- Closes the left side of a machine cabinet, and gives access to a slurry tank in front and a motor behind.
- Datum: the cabinet's lower edge, at mid-depth. The front and back skins end 510 mm to either side; the deck's underside is 868.5 mm up.
- Frame rails lie behind it from 0 to 60 mm and from 808.5 to 868.5 mm. The floor plate's top is at 75 mm.
- The tank is 300 mm long over its lid, centred 215 mm in front of the middle. It is lifted 40 mm off the floor plate and drawn out sideways; its pump then reaches 598 mm.
- Two removable panels, 400 x 750 mm, are centred 215 mm either side of the middle, 445 mm up. Each has M6 screws 184 mm to either side of its centre and 338 mm above and below it, driven from outside only.
- It carries the panels. Hands reach through it; oil mist inside.
- 60 a year.

The skin only has to close a gap and carry two light panels, so it is one flat sheet of 3 mm S235, laser-cut to 1,020 x 868.5 mm and welded to the rails. At 60 a year the laser needs no tooling for the openings.

Each opening is 330 x 690 mm with 10 mm corners. That leaves 15 mm at each end of the tank's lid. The sill is at 100 mm, so the lifted tank, at 115 mm, passes over it. The upper edge, at 790 mm, stays below the rail. The panels overlap the openings by 35 mm at the sides and 30 mm above and below, and a 100 mm strip stands between the two.

Eight 8.7 mm holes take pressed-in M6 nuts, since nobody can hold a nut behind the sheet. The outline and both openings are broken by 0.3 mm for the hands; the nut holes stay square.

The part in build123d (millimetres):

```python
"""Left skin."""

from build123d import *

EDGE_BREAK = 0.3  # on the cut edges of sheet and plate that a hand meets; with edge=0 such a piece is as it leaves the laser
CLINCH = {4: (5.4, 7.9, 2), 5: (6.4, 8.7, 2), 6: (8.7, 11, 4)}  # self-clinching nuts: hole, body, height
CUT = Mode.SUBTRACT


def corners(a, b, x=0, y=0):
    return [(x - a, y - b), (x + a, y - b), (x + a, y + b), (x - a, y + b)]


TABLE_Z = 920
COVER_T = 1.5
DECK_T = 20
DECK_TOP_Z = TABLE_Z - COVER_T
DECK_Z = DECK_TOP_Z - DECK_T
CABINET_Z = 30
SKIN_T = 3
SKIN_SEAM = 510
CABINET_H = DECK_Z - CABINET_Z
SIDE_PANEL_Z = 475
SIDE_PANELS = (-215, 215)
SIDE_OPENING = (330, 690)
SIDE_SCREWS = corners(184, 338)


def outline(points, plane=Plane.XY):
    """A polygon; a third number rounds that corner."""
    with BuildSketch() as sketch:
        Polygon(*[p[:2] for p in points], align=None)
        for p in points:
            if len(p) > 2 and p[2]:
                fillet(sketch.vertices().sort_by_distance((p[0], p[1], 0))[0], p[2])
    return plane * sketch.sketch


def oblong(w, h, r=0, x=0, y=0):
    return [(*p, r) for p in corners(w / 2, h / 2, x, y)]


def prism(points, start, end, plane=Plane.XY, mode=Mode.ADD):
    extrude(outline(points, plane.offset(start)), end - start, dir=plane.z_dir, mode=mode)


def block(xs, ys, zs, mode=Mode.ADD):
    with Locations((sum(xs) / 2, sum(ys) / 2, sum(zs) / 2)):
        Box(abs(xs[1] - xs[0]), abs(ys[1] - ys[0]), abs(zs[1] - zs[0]), mode=mode)


def rounds(d, start, end, places=((0, 0),), plane=Plane.XY, mode=Mode.ADD):
    with Locations(*[plane.location * Pos(*p, (start + end) / 2) for p in places]):
        Cylinder(d / 2, abs(end - start), mode=mode)


def holes(d, start, end, places=((0, 0),), plane=Plane.XY):
    rounds(d, start, end, places, plane, CUT)


def break_edges(t, edge):
    """Chamfers the outline and the openings of a sheet of thickness t, on both its faces. Holes for screws and clinch nuts follow, and stay square."""
    across = edges().filter_by(GeomType.LINE).filter_by(lambda line: abs(line.length - t) < 1e-6)
    cut = faces().filter_by(lambda face: any(line in across for line in face.edges()))
    if edge:
        chamfer([line for line in cut.edges() if line not in across], edge)


edge = EDGE_BREAK

with BuildPart() as part:
    block((-SKIN_SEAM, SKIN_SEAM), (0, CABINET_H), (-SKIN_T, 0))
    for u in SIDE_PANELS:
        prism(oblong(*SIDE_OPENING, 10, u, SIDE_PANEL_Z - CABINET_Z), -SKIN_T, 0, mode=CUT)
    break_edges(SKIN_T, edge)
    holes(CLINCH[6][0], -SKIN_T, 0, [(u + x, SIDE_PANEL_Z - CABINET_Z + y) for u in SIDE_PANELS for x, y in SIDE_SCREWS])

result = part.part
```
